Design the small gear that steers a driven wheel on an automatic vehicle. It sits on a reducer's upright output shaft and rolls round a fixed ring gear, carrying the wheel's fork with it.

- Ring gear: 88 external teeth, module 2.5, 20° pressure angle, teeth thinned by 0.12 mm. Centre distance 132.5 mm.
- Heights from the shaft's shoulder: ring gear teeth from 2 to 30 mm; shaft end at 23.5 mm; a fixed plate at 30 mm.
- Shaft: 14 mm diameter with a 5 mm key and an M5 thread in its end. A washer and screw head need 4.5 mm above the gear.
- Torque: 51 N m at peak, both ways.
- Play at the steered wheel: under 0.2°.
- Open, greased teeth; 400 a year.

Centre distance and module leave 2 × 132.5 / 2.5 − 88 = 18 teeth. That is just enough to avoid undercutting at 20°.

The blank is turned from 42CrMo4, and the teeth are hobbed. The gear is 24 mm high: it stands 0.5 mm above the shaft end, so the washer clamps it to the shoulder. The teeth meet over 22 mm. Peak tooth force is 51 / 0.0225 = 2.27 kN. With a form factor of 0.31, root stress is 2,270 / (22 × 2.5 × 0.31) = 133 MPa, modest for this steel.

The 14 mm bore has a broached 5 mm keyway, which leaves 10 mm of metal under the tooth roots. Both bore edges are chamfered 0.5 mm. These teeth are also thinned by 0.12 mm. Total play of 0.24 mm at the ring's 110 mm pitch radius is 0.13°. Blackening protects the faces between greasings.

CAD program (CadQuery, mm):

```python
"""Steering pinion."""

import math
import cadquery as cq

MODULE = 2.5
PINION_TEETH = 18
BACKLASH = 0.12
PINION_H = 24
PINION_BORE = 14
PINION_KEY = 5
PINION_KEY_TO = 9.3


def teeth(count):
    """The outline of an involute spur gear with a tooth on +x."""
    pitch = MODULE * count / 2
    base, root, tip = pitch * math.cos(math.radians(20)), pitch - 1.25 * MODULE, pitch + MODULE
    involute = lambda r: math.tan(math.acos(base / r)) - math.acos(base / r)
    half = lambda r: (math.pi * MODULE / 2 - BACKLASH) / (2 * pitch) + involute(pitch) - involute(max(r, base))
    polar = lambda r, a: (r * math.cos(a), r * math.sin(a))
    start, step = max(root, base), 2 * math.pi / count
    radii = [start + (tip - start) * (k / 5) ** 1.5 for k in range(6)]
    outline = cq.Workplane("XY").moveTo(*polar(root, -half(root)))
    for a in (k * step for k in range(count)):
        if start > root:
            outline = outline.lineTo(*polar(start, a - half(start)))
        outline = outline.spline([polar(r, a - half(r)) for r in radii[1:]], includeCurrent=True)
        outline = outline.threePointArc(polar(tip, a), polar(tip, a + half(tip)))
        outline = outline.spline([polar(r, a + half(r)) for r in radii[-2::-1]], includeCurrent=True)
        if start > root:
            outline = outline.lineTo(*polar(root, a + half(root)))
        outline = outline.threePointArc(polar(root, a + step / 2), polar(root, a + step - half(root)))
    return outline.close()


keyway = cq.Workplane("XY").box(PINION_KEY_TO, PINION_KEY, PINION_H, centered=(False, True, False))

result = (
    teeth(PINION_TEETH)
    .extrude(PINION_H)
    .cut(cq.Workplane("XY").circle(PINION_BORE / 2).extrude(PINION_H))
    .faces("<Z or >Z")
    .edges(cq.selectors.RadiusNthSelector(0))
    .chamfer(0.5)
    .cut(keyway)
)
```
